- Closes the right side of a small quadcopter's electronics bay. Pilots take it off to reach a plug.
- Datum: craft centre, x left, y aft, z up from the ground.
- Front fixing: a flat metal face at x -16.4, with an M1.6 thread at y -29.7, z 21.1.
- Rear fixing: a slot 1.5 mm wide at 45 degrees, its middle line from (-15.8, 64.5) to (-10.3, 70), from z 21.3 to 25.1.
- The roof's underside is at z 25.
- Motor wires enter at (-22.6, ±20.2), up to z 12.5. Receiver wires bulge out to x -21 near y 0.
- Propellers sweep a 37.9 mm radius about (-56.6, ±56.6), just below roof level.
- Damp air, knocks and grit.
- 1,500 a year.

From the front screw to the rear slot is 94 mm, and the tongue has only 0.2 mm of play. Nylon that swells by half a percent would grow by about 0.5 mm, so I choose PC-ABS. It is injection moulded: the shell is thin and faceted, and 1,500 a year can carry a simple mould.

Most facets are 1.6 mm thick, measured across the craft, and the mould opens in that direction. Square to its face a sloping facet is thinner: 1.1 mm at the tongue, but at the lowest part, between the arms, it would be only 0.7 mm. That is too thin to mould well and to take knocks, so the five flattest facets there are 2.5 mm thick across the craft; the thinnest is then 1.1 mm. Their lower corners stand 0.9 mm further out to make room for this, clear of the frame. The shell bulges to x -25 in the middle, round the wires. It draws in to x -16.6 at the tail, where the blades pass about 2 mm away.

The lower edge rises to nearly z 13 over each arm to let the motor wires in, and drops almost to the ground between the arms. One screw in a 5.4 mm boss holds the front. The rear turns in at 45 degrees as a tongue 7.8 mm long, so it needs no second screw.

The model, in CadQuery:

```python
"""Right cover."""

import math
import cadquery as cq

PLATE_T, ARM_T, BAY = 2, 4, 16
ARM_Z = 3
MIDDLE_Z = ARM_Z + ARM_T
DECK_Z = MIDDLE_Z + PLATE_T
ROOF_Z = DECK_Z + BAY
M16_CLEAR = 1.8
CAGE_X = 13.9
DRAFT = 1
CHEEK_T = 5
CHEEK_OUT = CAGE_X + CHEEK_T / 2
COVER_SCREW = (-29.7, 21.1)
COVER_T, COVER_BOSS_D, COVER_BORE, COVER_SEAT = 1.6, 5.4, 3.4, 1.4
COVER_TOP, TAIL_SIDE = ROOF_Z - 0.1, 15
TONGUE_X, TONGUE_Y, TONGUE_Z, TONGUE = TAIL_SIDE + COVER_T, 64.5, 21.5, 5.5  # the tail turns in at 45 degrees, behind a lip of the tail mount
COVER_POINTS = {
    "a0": (18.1, -35.7, COVER_TOP), "a1": (18.1, -18, COVER_TOP), "a2": (19.2, -6.7, 22.2), "a3": (19.2, 14, 22.4), "a4": (17.6, 24, COVER_TOP),
    "a5": (17, 33, COVER_TOP), "a6": (15.8, 41.2, COVER_TOP), "a7": (TONGUE_X, 54.4, COVER_TOP),
    "a8": (TONGUE_X, TONGUE_Y, COVER_TOP), "a9": (TONGUE_X - TONGUE, TONGUE_Y + TONGUE, COVER_TOP),
    "b0": (20.4, -35.7, 18.6), "b1": (22, -28.5, 20), "b2": (25, -9.4, 16.8), "b3": (25, 6.5, 16.8), "b4": (23.8, 19.8, 16), "b5": (21.5, 28.5, 16.4),
    "b6": (18.5, 40.4, 18.5), "b7": (17.5, 48.4, 19.5), "b8": (TONGUE_X, 56, 21.2), "b9": (TONGUE_X, TONGUE_Y, TONGUE_Z), "b10": (TONGUE_X - TONGUE, TONGUE_Y + TONGUE, TONGUE_Z),
    "c0": (22.5, -43.5, 10.6), "c1": (22.5, -27, 10.2), "c2": (22.5, -23, 12.7), "c3": (22.9, -17.4, 12.9), "c4": (24.2, -13, 10), "c5": (24.2, -8.6, 6),
    "c6": (23.7, 6.2, 8.2), "c7": (23.9, 12.8, 10.4), "c8": (22.6, 17.4, 12.9), "c9": (21.2, 23.4, 12.8), "c10": (19.3, 35, 13.6),
    "d0": (18.6, -49.4, 5.6), "d1": (18.2, -49.4, 3.2), "d2": (18.6, -33, 3.2), "d3": (20.9, -8.6, 3.2), "d4": (23.3, -1.8, 4.8), "d5": (16.3, -2.2, 1.3),
    "d6": (18.1, 5.8, 1.6), "d7": (23.1, 11.2, 1.6)}
COVER_FACETS = ["a0 a1 b1", "a0 b1 b0", "a1 a2 b1", "a2 b2 b1", "a2 a3 b3", "a2 b3 b2", "a3 b4 b3", "a3 a4 b5", "a3 b5 b4", "a4 a5 b5", "a5 b6 b5", "a5 a6 b6",
                "a6 b7 b6", "a6 a7 b7", "a7 b8 b7", "a7 a8 b9 b8", "a8 a9 b10 b9", "b0 b1 c0", "b1 c1 c0", "b1 c2 c1", "b1 b2 c2", "b2 c3 c2", "b2 c4 c3", "b2 c5 c4", "b2 b3 c6", "b2 c6 c5",
                "b3 c7 c6", "b3 c8 c7", "b3 b4 c8", "b4 c9 c8", "b4 b5 c9", "b5 c10 c9", "b5 b6 c10", "c0 d2 d1", "c0 d1 d0", "c0 c1 d2",
                "c5 d4 d3", "c5 c6 d4", "d3 d4 d5", "d4 d6 d5", "d4 c6 d6", "c6 d7 d6", "c6 c7 d7"]
LOW_FACETS, LOW_EXTRA = ["c5 d4 d3", "d3 d4 d5", "d4 d6 d5", "d4 c6 d6", "c6 d7 d6"], 0.9  # these lie so flat that they need more depth for a wall of 1.1


def lean(height):
    return height * math.tan(math.radians(DRAFT))


def cover_facets(depth):
    """The cover's outer facets, each carried inward by depth, the low ones by LOW_EXTRA more."""
    skin = cq.Workplane()
    for facet in COVER_FACETS:
        outline = cq.Wire.makePolygon([cq.Vector(*COVER_POINTS[name]) for name in facet.split()], close=True)
        inward = cq.Vector(-(depth + (LOW_EXTRA if facet in LOW_FACETS else 0)), 0, 0)
        skin = skin.union(cq.Workplane(obj=cq.Solid.extrudeLinear(cq.Face.makeFromWires(outline), inward)))
    return skin


def screw_cone(diameter, x):
    """A drafted cone on the cover screw's axis, widening outward from x."""
    return cq.Workplane(obj=cq.Solid.makeCone(
        diameter / 2, diameter / 2 + lean(6), 6, cq.Vector(x, *COVER_SCREW), cq.Vector(1, 0, 0)))


def cover_screw_hole():
    return (
        cq.Workplane("YZ", origin=(CHEEK_OUT, 0, 0))
        .center(*COVER_SCREW)
        .circle(M16_CLEAR / 2)
        .extrude(COVER_SEAT)
        .union(screw_cone(COVER_BORE, CHEEK_OUT + COVER_SEAT))
    )


def make_left_cover():
    boss = screw_cone(COVER_BOSS_D, CHEEK_OUT).intersect(cover_facets(6).translate((-COVER_T / 2, 0, 0)))
    return cover_facets(COVER_T).union(boss).cut(cover_screw_hole())


result = make_left_cover().mirror("YZ")
```
